A finger must work a small slide switch that sits deep inside a toy's remote. Design the piece between them. Heights are from the switch's top face, on the lever's axis.

1. The switch is 8.6 x 4.4 mm. Its lever, 2 mm along the travel and 1.5 mm across, stands 4 mm high and travels 2 mm.
2. The back shell's inner face is at 11.35 mm and its outer face at 13.15 mm, with an opening of 8.6 x 4.7 mm, long side along the travel.
3. Just inside the shell, a boss stands 3.0 mm to one side of the axis. On the other side the shell's wall curves round at a radius of 32 mm, centred 27.5 mm from the axis on the boss's side.
4. Finger force is up to 4 N. The lever must be pushed, never bent.
5. The opening must stay covered at both ends of the travel.
6. 50,000 a year.

Pushed 13 mm above the switch, a piece carried by the lever alone would bend it. This one is guided at both ends instead. A 6.2 mm long foot rides on the switch's top, and a 15 mm flange runs just inside the shell. Together they have 0.4 mm of play, so the slider can barely tip.

The socket grips only the lever's flanks, 0.03 mm tight, which keeps the piece on during assembly. Along the travel it has 0.3 mm of play, so a slight tilt does not reach the lever.

The flange also covers the 8.6 mm opening at both ends of the travel. At 5.6 mm wide it passes the boss by 0.2 mm.

The knob stands 1 mm out of the shell, with two grooves for a fingernail. I mould it in ABS, parted at the flange; the core forms the foot and socket.

The model, in build123d:

```python
"""Power slider. It stands out of the back. Its foot rides on the switch and its flange in the shell; it grips the lever's flanks only, so it doesn't bend it. z = 0 is the foot's underside, 0.1 mm above the switch's top face, and z points out of the shell"""

from build123d import *

FINE_DRAFT = 0.6
SHELL_WALL = 1.8
BACK_H = 17.4
TX_Z = 0.25
SLIDER_FOOT = 6.4
FLANGE_L = 15
FLANGE_T = 1.5
FOOT_GAP, FLANGE_GAP, LEVER_PLAY = 0.1, 0.3, 0.3  # to the switch, to the shell, and along the travel at the switch's lever
CENTRE = [(0, 0)]


def prism(outline, height, degrees):
    """A level outline raised (or, if height is negative, sunk) with walls that lean in by degrees."""
    face = outline.face()
    solid = Solid.extrude(face, Vector(0, 0, height))
    walls = [f for f in solid.faces() if abs(f.normal_at().Z) < 0.5]
    return solid.draft(walls, Plane(face.center(), z_dir=(0, 0, height)), degrees) if degrees else solid


def block(places, length, width, root, tip, draft=FINE_DRAFT, radius=0, mode=Mode.ADD):
    """Ribs, pads or pockets along z, at size at the root and drafted toward the tip."""
    with BuildSketch(Plane.XY.offset(root)) as outline:
        RectangleRounded(length, width, radius) if radius else Rectangle(length, width)
    with Locations(*places):
        add(prism(outline.sketch, tip - root, draft), mode=mode)


REMOTE_SWITCH = dict(length=8.6, width=4.4, height=4.5, lever=(2, 1.5), travel=2, pitch=2, pin=0.6)
SLIDER_PROUD = 1
SLIDER_L = BACK_H + TX_Z - REMOTE_SWITCH["height"] - FOOT_GAP + SLIDER_PROUD
SLIDER_FLANGE = SLIDER_L - SLIDER_PROUD - SHELL_WALL - FLANGE_GAP - FLANGE_T

lever_l, lever_w = REMOTE_SWITCH["lever"]
with BuildPart() as slider:
    block(CENTRE, SLIDER_FOOT, 3.8, SLIDER_FLANGE, 0, radius=0.6)
    block(CENTRE, FLANGE_L, 5.6, SLIDER_FLANGE, SLIDER_FLANGE + FLANGE_T, radius=0.6)
    block(CENTRE, 5, 4.3, SLIDER_FLANGE + FLANGE_T, SLIDER_L, radius=0.6)
    block([(x, 0) for x in (-1.2, 1.2)], 1, 5, SLIDER_L, SLIDER_L - 0.4, 10, mode=Mode.SUBTRACT)  # for a fingernail
    block(CENTRE, lever_l + LEVER_PLAY, lever_w - 0.03, 0, 4.3, 0, mode=Mode.SUBTRACT)

result = slider.part
```
